Wanted: a replaceable seat for the valves of a high-pressure water pump, the same for suction and delivery.

All heights are from the floor of its recess, which is 50 mm in bore and 14 mm deep, in a brass body. Water arrives through the floor by a passage of 34 or 36 mm. The poppet closes from above with a 45° cone, from 35 mm diameter at 11.5 mm height to 41 mm at 14.5 mm. A plastic cage, 43.6 mm inside and 49.6 mm outside, stands on the seat at 10 mm height and must be centred by it. A spring presses the cage down with about 370 N.

Shut, the valve holds 83 bar from above, and it closes 650 times a minute. No water may pass round the outside. Fresh water, 50 °C; 1,800 a year.

The seat is a ring turned from stainless steel 316, because it has to resist both corrosion and hammering.

Its bore is 36 mm, as wide as the poppet's cone allows with some overlap. A 2 mm chamfer at 45° makes the sealing face, from 36 to 40 mm diameter. The shut poppet presses on it with 8.3 MPa × 1,257 mm² = 10.4 kN. Over 239 mm² that is 44 MPa, which 316 carries easily.

The lower part is 49.95 mm in diameter and 10 mm high. An O-ring of 2.5 mm in a 2 mm deep groove seals it with 20% squeeze, so the seat needn't be pressed in and can be pulled out for replacement.

Above it a 43.3 mm spigot centres the cage, whose foot stands on the shoulder round it. Small chamfers help both fits.

The part in CadQuery (millimetres):

```python
"""Valve seat."""

import cadquery as cq

PLAY = 0.05  # off the diameter of what slips into a bore
CORD, BIG_CORD = 2.5, 3
GLAND = {CORD: (2, 3.4), BIG_CORD: (2.5, 4.15)}  # depth and width of the O-ring grooves
THROAT_D = 36
SEAT_D = 50
SEAT_H = 14
SEAT_CONE = 2
CAGE_Z = 10
SEAT_SPIGOT_D = 43.3
SEAT_RING_Z = 5


def gland(d, z, cord=CORD):
    """An O-ring's groove about z, on a spigot that enters the bore d."""
    depth, width = GLAND[cord]
    return (
        cq.Workplane("XY", origin=(0, 0, z - width / 2))
        .circle((d + 1) / 2)
        .circle(d / 2 - depth)
        .extrude(width)
    )


seat = (
    cq.Workplane("XY")
    .circle((SEAT_D - PLAY) / 2)
    .extrude(CAGE_Z)
    .faces("<Z")
    .edges()
    .chamfer(0.8)
    .faces(">Z")
    .workplane()
    .circle(SEAT_SPIGOT_D / 2)
    .extrude(SEAT_H - CAGE_Z)
    .faces(">Z")
    .edges()
    .chamfer(0.5)
    .faces(">Z")
    .workplane()
    .hole(THROAT_D)
    .faces(">Z")
    .edges(cq.selectors.RadiusNthSelector(0))
    .chamfer(SEAT_CONE)
    .cut(gland(SEAT_D, SEAT_RING_Z))
)

result = seat
```
